- Outer edge of a sink bottom grid. It holds the ends of all the mesh wires and passes their load on to the wires with feet.
- Datum: the grid's centre. The 3 mm wires rest on top and are welded at x = ±226.5 mm on the sides and y = ±177 mm at front and rear. They end 2 mm further out and mustn't stick out past the frame.
- Rear wire ends lie at x = ±15, ±73, ±131 and ±189 mm.
- Soft sleeves up to 20 mm long snap on near the corners, at x = ±155 mm on the rear side. They hold the steel 2.1 mm off the bowl's walls.
- The bowl's corners have a radius of 20 mm. No steel may touch them.
- Bending moment: up to 4,000 N·mm, but only 1,100 N·mm at the rear near x = 175 mm.
- Hot water, fat, detergents.
- 50,000 a year.

The weld points fix a rectangle of 453 x 354 mm on the centre line. The section, the corners and the joint are left to choose.

I use cold-drawn 304 stainless wire, 5 mm thick. The worst moment gives 4,000/12.3 = 326 MPa, against a yield of 600 MPa. In 4 mm wire it would be 637 MPa, and the rail would stay bent. The 5 mm section also reaches 0.5 mm past the wire ends, and being round it suits the snap-on sleeves.

All four corners have a centre-line radius of 17 mm. With the sleeves against two walls, the steel clears the bowl's corner by 2.8 mm; a radius of 8 mm would touch.

A CNC wire bender forms the loop from coil. One TIG butt weld closes it, dressed flush, at x = 175 mm in the rear rail. Weld metal yields at about 215 MPa, and the moment there gives only 90 MPa. The spot is also clear of the sleeve and the nearest wire end.

CAD program (OpenSCAD, mm):

```openscad
// Frame.

$fn = 96;

FRAME_D = 5;  // wire diameter
LENGTH = 453;
WIDTH = 354;
CORNER_R = 17;
RAIL_X = LENGTH / 2;
RAIL_Y = WIDTH / 2;

eps = 0.01;  // overlap of the rails into the corner bends

module rail(length) {
    cylinder(d = FRAME_D, h = length + 2 * eps, center = true);
}

module corner() {
    translate([RAIL_X - CORNER_R, RAIL_Y - CORNER_R, 0])
        rotate_extrude(angle = 90)
            translate([CORNER_R, 0])
                circle(d = FRAME_D);
}

// Closed by a TIG butt weld at x = 175 in the rear rail (+Y), dressed flush
module frame() {
    union() {
        for (side = [-1, 1]) {
            translate([side * RAIL_X, 0, 0])
                rotate([90, 0, 0])
                    rail(WIDTH - 2 * CORNER_R);
            translate([0, side * RAIL_Y, 0])
                rotate([0, 90, 0])
                    rail(LENGTH - 2 * CORNER_R);
        }
        for (mx = [0, 1], my = [0, 1])
            mirror([mx, 0, 0])
                mirror([0, my, 0])
                    corner();
    }
}

frame();
```
